A walking robot's torso has two identical side walls, each carrying an arm's drive. 200 are needed a year. Datum: the wall's outer face, its foot and its vertical centreline.

- Base and top plates are 294 mm apart. Their M4 screws enter 4 mm behind the outer face, at ±52 mm (foot) and ±36 mm (top).
- Front and rear decks are 124 mm apart, with M4 screws on the same line at heights 32 and 262.
- The shoulder drive sits outside at height 257. It has a 42.4 mm boss 5.4 mm long, four M3 bolts at 45° on a 66 mm circle that reach 4.7 mm in, and two 2.5 mm dowels on that circle, front and rear.
- A battery guide of 93.2 × 127.2 mm passes through, centred at height 140. M4 screws: ±55 mm, heights 87 and 194.
- Two electrical boxes: M3 at ±24.5, height 47, and ±33.5, height 45.
- Arm leads pass beside the drive, below its axis.
- Load: 54 N m about the shoulder axis, another 69 N m about a front-to-back axis when the arm's roll drive lifts sideways at its peak of 54 N m, with its axis 141 mm outside the wall and the hand 0.5 m beyond that, and 250 N when hoisted.

Nearly everything here is a hole pattern on one flat face, so the wall is an 8 mm plate, milled and anodised. Eight millimetres puts the edge screws in the middle of its thickness. The shoulder bolts reach only 4.7 mm, about 1.5 diameters of M3, so I choose 7075 for strong threads.

The battery window is 93.8 × 127.8 mm, 0.3 mm clear of the guide all round. It leaves a 15.1 mm strip on each side, or 11.1 mm beside an M4 hole. The shoulder's 54 N m reaches the base as a push and a pull in the strips, 109 mm apart: 54 / 0.109 = 495 N on 89 mm², under 6 MPa. The roll drive is harder on the wall, as it bends it across its thickness. Its 54 N m lifts 54 / 0.5 = 108 N at the hand, and that force, 141 mm outside the wall, adds 108 × 0.141 = 15 N m. Even if the two strips took all 69 N m at the M4 holes, their section modulus of 2 × 11.1 × 8² / 6 = 237 mm³ gives 69 000 / 237 = 291 MPa, and 7075-T6 yields at about 500 MPa.

Two 18 × 36 mm slots beside the drive pass the leads. There is also an 84 × 16 mm opening near the foot. The top corners slope off, where nothing is bolted. All holes are symmetrical about the centreline, so one part serves left and right. The edge threads are tapped in a jig.

The part in FreeCAD (millimetres):

```python
"""Side plate. Its outer face is x = 0, and its centreline y = 0. z is the height above the robot's soles, so the plate's foot is at z = 893. It takes a shoulder module, a battery guide and a unit below it."""

import math
import FreeCAD as App
import Part
from FreeCAD import Vector

SHOULDER_Z = 1150
LEAD = 0.4  # lead-in chamfer
PITCH = {2: 0.4, 2.5: 0.45, 3: 0.5, 4: 0.7, 5: 0.8, 6: 1, 8: 1.25}
TAP_DRILL = {2: 1.6, 2.5: 2.05, 3: 2.5, 4: 3.3, 5: 4.2, 6: 5, 8: 6.8}
CAP_WALL = 1.2


def sin(degrees):
    return math.sin(math.radians(degrees))


def cos(degrees):
    return math.cos(math.radians(degrees))


class Wave:
    def __init__(self, ties, board, clock):
        self.ties = ties  # thread, circle, count
        self.board = board
        self.clock = clock  # angle of its dowels

    @property
    def dowel(self):
        return 3 if self.ties[0] > 3 else 2.5

    @property
    def dome(self):
        return self.board + 1 + 2 * CAP_WALL


ARM_BOARD = 39
WAVE17 = Wave(ties=(3, 66, 4), board=ARM_BOARD, clock=90)
BASE_Z, PLATE = 885, 8
SIDE_Y, TOP_Z = 62, 1187  # half depth of the side plates, their top
BATTERY = (216, 88, 122)
BATTERY_Z = 1033
BAY_WALL = 2.4
BAY_SCREWS = [(side * 55, z) for side in (1, -1) for z in (980, 1087)]
DECK_SCREWS = (925, 1155)  # z
CONTACTOR = ((40, 34, 26), (0, 940))
CONVERTER = ((58, 37, 14), (0, 938))
X, Y, Z = Vector(1, 0, 0), Vector(0, 1, 0), Vector(0, 0, 1)


def circle(diameter, count, start=0):
    return [(diameter / 2 * cos(start + 360 * k / count), diameter / 2 * sin(start + 360 * k / count)) for k in range(count)]


def panel(u0, u1, v0, v1, radius):
    """A block through the plate's thickness, from u0 to u1 in y and v0 to v1 in z, with rounded corners."""
    block = Part.makeBox(PLATE, u1 - u0, v1 - v0, Vector(-PLATE, u0, v0))
    return block.makeFillet(radius, [e for e in block.Edges if e.BoundBox.XLength > PLATE / 2])


def drill(at, way, diameter, depth):
    return Part.makeCylinder(diameter / 2, depth, at, way)


def tap(at, way, thread, depth):
    """A blind thread, with the drilled room under it."""
    core, deep = TAP_DRILL[thread], depth + 2 * PITCH[thread]
    room = drill(at + way * depth, way, core, deep - depth)
    tip = Part.makeCone(core / 2, 0, 0.3 * core, at + way * deep, way)
    return drill(at, way, thread, depth).multiFuse([room, tip])


def seat(at, way, diameter, depth):
    """A bore with its lead-in."""
    lead_in = Part.makeCone(diameter / 2 + LEAD, diameter / 2, LEAD, at, way)
    return lead_in.fuse(drill(at + way * LEAD, way, diameter, depth - LEAD))


def tie_spots(m):
    return circle(m.ties[1], m.ties[2], 45 if m.ties[2] == 4 else 0)


def dowel_spots(m):
    return circle(m.ties[1], 2, m.clock)


def mount_face(m, at, depth):
    """A link's seat for a module's rear: pilot bore, holes for the tie bolts and holes for the dowels."""
    cuts = [seat(at, -X, m.dome, depth)]
    for u, v in tie_spots(m):
        cuts.append(drill(at + Vector(0, v, u), -X, m.ties[0], depth))
    for u, v in dowel_spots(m):
        cuts.append(drill(at + Vector(0, v, u), -X, m.dowel + 0.05, depth))
    return cuts


BASE_SCREWS = (-52, 52)  # y
TOP_SCREWS = (-36, 36)  # y


def ears(unit):
    """The two screws that hold a boxed unit on its plate."""
    (width, _, _), (u, v) = unit
    return [(u + side * (width / 2 + 4.5), v) for side in (1, -1)]


foot, (_, deep, high), shoulder = BASE_Z + PLATE, BATTERY, Vector(0, 0, SHOULDER_Z)
bay = (deep / 2 + BAY_WALL + 0.5, high / 2 + BAY_WALL + 0.5)

corners = [(-SIDE_Y, foot), (SIDE_Y, foot), (SIDE_Y, TOP_Z - 18), (46, TOP_Z), (-46, TOP_Z), (-SIDE_Y, TOP_Z - 18)]
outline = Part.makePolygon([Vector(-PLATE, y, z) for y, z in corners + corners[:1]])
part = Part.Face(outline).extrude(X * PLATE)
part = part.makeFillet(10, [e for e in part.Edges if e.BoundBox.XLength > PLATE / 2 and abs(e.CenterOfMass.z - (TOP_Z - 18)) < 0.01])

cuts = [
    panel(-bay[0], bay[0], BATTERY_Z - bay[1], BATTERY_Z + bay[1], 6.5),
    panel(-42, 42, foot + 10, foot + 26, 7),
]
for side in (1, -1):  # cable ways
    cuts.append(panel(side * 43 - 9, side * 43 + 9, 1108, 1144, 8))
cuts += mount_face(WAVE17, shoulder, PLATE)
for y, z in BAY_SCREWS:
    cuts.append(drill(Vector(0, y, z), -X, 4, PLATE))
for y, z in ears(CONTACTOR) + ears(CONVERTER):
    cuts.append(drill(Vector(0, y, z), -X, 3, PLATE))
for y in BASE_SCREWS:
    cuts.append(tap(Vector(-PLATE / 2, y, foot), Z, 4, 10))
for y in TOP_SCREWS:
    cuts.append(tap(Vector(-PLATE / 2, y, TOP_Z), -Z, 4, 10))
for side in (1, -1):
    for z in DECK_SCREWS:
        cuts.append(tap(Vector(-PLATE / 2, side * SIDE_Y, z), Y * -side, 4, 8.5))

result = part.cut(cuts).removeSplitter()
Part.show(result)
```
